Two upright side plates form the thigh of a folding robot leg, and something must tie them together between knee and hip. Heights count from the knee axis, x forward and y left from the thigh's middle: the plates' inner faces are at y ±71, with clearance holes for M6 at x 0, heights 100, 128 and 156; front and rear covers each need two M3 fixings at height 152, the front one at y −20 and 45, the rear one at y 20 and −45. Covers leave the space from 89.5 to 184 mm, and a 6 mm cable runs up at x 11, y −65. A push at the robot's shoulder racks the plates with 45 N m; 100 are needed a year.

A single cross-wall is enough, as long as it is square and deep. I cut it from 12 mm aluminium 6061 plate and mill the two ends, because their distance, 142 mm, sets the plates parallel.

Twelve millimetres leaves 3 mm of metal either side of the M6 threads in the ends, and still clears the cable by 2 mm. The wall is 76 mm high, so the outer screws of each row are 56 mm apart and 45 N m pulls them with 800 N.

An 84 × 36 mm window takes out weight where little is carried. It leaves a 28 mm strip above and a 12 mm strip below; 800 N in the smaller one is under 6 MPa. The upper strip is the deeper one because the covers' four M3 threads go through it.

The part in build123d (millimetres):

```python
"""Thigh web. z counts from the floor, and the knee axis lies at z = 672: a height of 100 in the brief is z = 772 here."""

import math
from dataclasses import dataclass
from build123d import *

PITCH = {2: 0.4, 2.5: 0.45, 3: 0.5, 4: 0.7, 5: 0.8, 6: 1.0, 8: 1.25, 10: 1.5}
SLIDE = 0.02


@dataclass(frozen=True)
class Drive:
    size: int
    d: float
    length: float
    flange_d: float
    out_pcd: float
    out_m: float
    out_n: int
    out_pilot: float
    rear_pcd: float
    rear_m: float
    rear_pilot: float
    cable: float
    ratio: int
    rated: float
    peak: float

    dowel = property(lambda s: math.ceil(s.out_m * 0.7))


@dataclass(frozen=True)
class Module(Drive):
    bearing_w: float
    cup_room: float
    spline_z: float
    spline_w: float
    spline_pcd: float
    spline_m: float
    spline_screw: float
    pitch_d: float
    boss_d: float
    boss_t: float
    boss_pcd: float
    boss_m: float
    boss_n: int
    boss_bore: float
    stator_d: float
    stack: float
    winding: float
    gap_d: float
    rotor_bore: float
    motor_nm: float
    journal: float
    ball_d: float
    ball_w: float
    tube_d: float
    tube_wall: float
    floor_t: float
    own_m: float
    brake_l: float
    brake_nm: float
    board_d: float
    board_pcd: float
    board_m: float
    pins: tuple  # dowels: diameter, length at the circular spline, length at the rear, and how far those stand out
    seal: tuple  # outside, width
    washer: tuple  # sheet, free height, fitted height, N
    wire: float  # a phase lead, over its insulation
    lead_slot: tuple  # passes the motor's plug
    magnet_d: float
    code_bore: float
    mouths: tuple  # radii at which the bus's inlet, its outlet and the motor's socket open
    brake_socket: tuple  # its place on the driver board

    spline_d = property(lambda s: s.d - 4)
    spline_end = property(lambda s: s.spline_z + s.spline_w)
    lip = property(lambda s: s.spline_w / 2 - 0.5)
    boss_z = property(lambda s: s.bearing_w + 0.8)
    front_z = property(lambda s: s.spline_end + 1.4)
    wall_z = property(lambda s: s.front_z + s.ball_w)
    stack_z = property(lambda s: s.wall_z + 0.6 + s.winding)
    rear_z = property(lambda s: s.stack_z + s.stack + 1.5)
    spigot_z = property(lambda s: s.stack_z + s.stack + s.winding + 0.7)
    split_z = property(lambda s: s.spigot_z + 2)
    floor_z = property(lambda s: s.spigot_z + s.floor_t)
    ring_z = property(lambda s: s.floor_z + s.brake_l + 0.3)
    shaft_end = property(lambda s: s.ring_z + CODE_HUB)
    magnet_z = property(lambda s: s.shaft_end + 0.3)
    board_z = property(lambda s: s.ring_z + 4.2)
    nose_d = property(lambda s: s.journal - 0.5)
    flat_x = property(lambda s: s.nose_d / 2 - 0.04 * s.journal)
    tail_d = property(lambda s: s.journal - 1 if s.brake_l else s.journal)  # the shaft's rear end, and its thread
    tail_flat = property(lambda s: s.tail_d / 2 - 0.04 * s.journal)
    hub_z = property(lambda s: s.floor_z + 0.3)
    hub_flats = property(lambda s: s.journal + 2)
    nut_z = property(lambda s: s.ring_z - 5 if s.brake_l else s.rear_z + s.ball_w)
    nut_d = property(lambda s: s.journal + 1.6)
    thread_z = property(lambda s: s.nut_z + (s.shaft_end - s.nut_z) / 3)  # ahead of it the nut's bore is plain, and centres it
    code_d = property(lambda s: min(s.board_pcd - 2 * s.board_m - 1, s.code_bore + 12))
    tube_z = property(lambda s: s.boss_z - 2.5)
    track_d = property(lambda s: s.tube_d - SLIDE)
    cord = property(lambda s: 0.5 if s.size < 17 else 1)
    guide_t = property(lambda s: 4 if s.size < 17 else 6)
    seat_d = property(lambda s: s.ball_d + SLIDE)
    pocket_z = property(lambda s: s.rear_z + s.ball_w + s.washer[2])
    pin_z = property(lambda s: s.length + s.pins[3] - s.pins[2])
    shaft_bore = property(lambda s: s.tube_d + 0.5)
    bush_d = property(lambda s: s.tube_d + 1)
    brake_screw = property(lambda s: 14 if s.size > 20 else 10)
    brake_seat = property(lambda s: s.spigot_z + s.brake_screw)
    room_d = property(lambda s: s.rear_pilot - 3)
    lead_r = property(lambda s: min(s.room_d, s.stator_d - 3) / 2 - s.lead_slot[1] / 2 - 0.8)


SIZE_32 = Module(32, d=114, length=106, flange_d=80, out_pcd=62, out_m=6, out_n=6, out_pilot=32, rear_pcd=102, rear_m=6, rear_pilot=90, cable=6, ratio=160, rated=168, peak=372,
                 bearing_w=16, cup_room=90, spline_z=37, spline_w=12, spline_pcd=100, spline_m=5, spline_screw=50, pitch_d=81.3, boss_d=52, boss_t=4, boss_pcd=40, boss_m=6, boss_n=10, boss_bore=24,
                 stator_d=85, stack=13, winding=6, gap_d=62, rotor_bore=51, motor_nm=1.4, journal=25, ball_d=37, ball_w=7, tube_d=18, tube_wall=1,
                 floor_t=4.8, own_m=4, brake_l=13, brake_nm=2, board_d=78, board_pcd=64, board_m=3,
                 pins=(6, 18, 35, 6), seal=(24, 3), washer=(0.4, 2.6, 1.4, 50), wire=2.6, lead_slot=(16, 6), magnet_d=29, code_bore=32, mouths=(30, 21.5, 29.3), brake_socket=(22, -7))
CODE_HUB = 1
CORE_W = 70
WEB_T = 12
WEB_Z = (762, 838)
WEB_BOLTS = (772, 800, 828)
X, Y, Z = Vector(1, 0, 0), Vector(0, 1, 0), Vector(0, 0, 1)
DOWN = (Align.CENTER, Align.CENTER, Align.MAX)
FAR = 600
CORE_Y = CORE_W / 2
THIGH_Y = SIZE_32.length - CORE_Y


def frame(at, z=Z, x=None):
    """A place whose z points along z."""
    z = Vector(z)
    return Plane(origin=tuple(at), z_dir=z, x_dir=x or (Y if abs(z.X) > 0.9 else X - z * z.X)).location


def holes(places, d, depth):
    """Holes that go in at each place, against its z."""
    with Locations(*places):
        Cylinder(d / 2, depth, align=DOWN, mode=Mode.SUBTRACT)


def tapped(places, m, reach):
    """Blind threads for screws that reach so far in."""
    holes(places, m, reach + 2 * PITCH[m])
    holes(places, m - PITCH[m], reach + 5 * PITCH[m])


def block(x, y, z):
    """A box between two values on each axis; None runs far out both ways."""
    low, high = zip(*(sorted(pair or (-4 * FAR, 4 * FAR)) for pair in (x, y, z)))
    return Solid.make_box(*(b - a for a, b in zip(low, high)), Plane(low))


def along(sketch, x0, x1):
    """A sketch in y and z, drawn out from x0 to x1."""
    return Solid.extrude(Plane.YZ.offset(x0) * sketch.face(), X * (x1 - x0))


def plan(sizes, z=0.0, inset=0.0):
    """A rounded rectangle (rear, front, half width, corner) at a height."""
    rear, front, half, corner = sizes
    with BuildSketch(Plane.XY.offset(z)) as sketch:
        with Locations(((rear + front) / 2, 0)):
            RectangleRounded(front - rear - 2 * inset, 2 * (half - inset), corner - inset)
    return sketch.sketch


def web_bolts(y, out):
    return [frame((0, y, z), out) for z in WEB_BOLTS]


def thigh_screws(side):
    return [frame((side * WEB_T / 2, side * y, WEB_Z[1] - 14), X * side) for y in (-20, 45)]


with BuildPart() as web:
    add(block((-WEB_T / 2, WEB_T / 2), (-THIGH_Y, THIGH_Y), WEB_Z))
    add(along(Pos(0, WEB_Z[0] + 30) * plan((-42, 42, 18, 12)), -WEB_T, WEB_T), mode=Mode.SUBTRACT)
    tapped(web_bolts(THIGH_Y, Y) + web_bolts(-THIGH_Y, -Y), 6, 10)
    holes(thigh_screws(1) + thigh_screws(-1), 3, WEB_T)

result = web.part
```
